- A gripper's beam hangs below an underwater vehicle's keel; this piece fills the distance between them.
- Keel: 40 mm wide and 10 thick, flat underneath, with two M5 threads 36 mm apart along its middle.
- Beam: 30 mm wide and 10 thick, its top 26 mm below the keel, with matching 5.5 mm holes.
- Opening in the fairing that it passes: 62 x 32 mm, centred on the screws.
- Load: 2 kg in the jaws, 271 mm ahead of the middle of the screws, so 5.3 N m, in sea water to 600 m.
- Weight in water counts, since it must be floated off again.
- Visible from outside. 20 a year.

This is a spacer that only has to be stiff in compression and light in water. Solid PA12 weighs about the same as water; an aluminium block of this size would add some 80 g to be floated. It is sintered and painted.

The height is the given 26 mm. In plan it is 60 x 30 mm, which fills the fairing's opening with 1 mm to spare on each side and matches the beam's width. The length matters: the load tips the beam about the block's rear edge, 301 mm behind the jaws, and the front screw lies 48 mm ahead of that edge. It sees about 19.6 x 301 / 48 = 123 N, little for an M5.

Two 5.5 mm holes run straight through, so the same screws clamp beam, block and keel together and the plastic holds no thread. The upright corners are rounded to 4 mm.

CAD program (FreeCAD, mm):

```python
"""Beam block."""

import FreeCAD as App
import Part
from FreeCAD import Vector

SIDES = (1, -1)
CLEAR = {2: 2.4, 2.5: 2.9, 3: 3.4, 4: 4.5, 5: 5.5}  # clearance holes
CRADLE_CROWN = 78
KEEL_T = 10
KEEL_Z = -CRADLE_CROWN - KEEL_T
GRIP_AT = (-388, 16, -146)
CLAMP = [(-33, 22), (10, 22), (23, 9), (23, -10), (10, -23), (-18, -23), (-33, -8)]  # about the gripper's axis
BEAM_W = 30
BEAM_T = 10
BEAM_Z = GRIP_AT[2] + CLAMP[0][1]
BLOCK_X, BLOCK_L, BLOCK_PITCH = -152, 60, 36
BEAM_SCREWS = [(BLOCK_X + s * BLOCK_PITCH / 2, 0) for s in SIDES]


def holes(spots, d, h):
    return [Part.makeCylinder(d / 2, h, Vector(x, y, 0)) for x, y in spots]


height = KEEL_Z - BEAM_Z - BEAM_T
block = Part.makeBox(BLOCK_L, BEAM_W, height, Vector(-BLOCK_L / 2, -BEAM_W / 2, 0))
uprights = [e for e in block.Edges if abs(e.CenterOfMass.z - height / 2) < 1e-6]
block = block.makeFillet(4, uprights)
for hole in holes([(x - BLOCK_X, y) for x, y in BEAM_SCREWS], CLEAR[5], height):
    block = block.cut(hole)

result = block
Part.show(result)
```
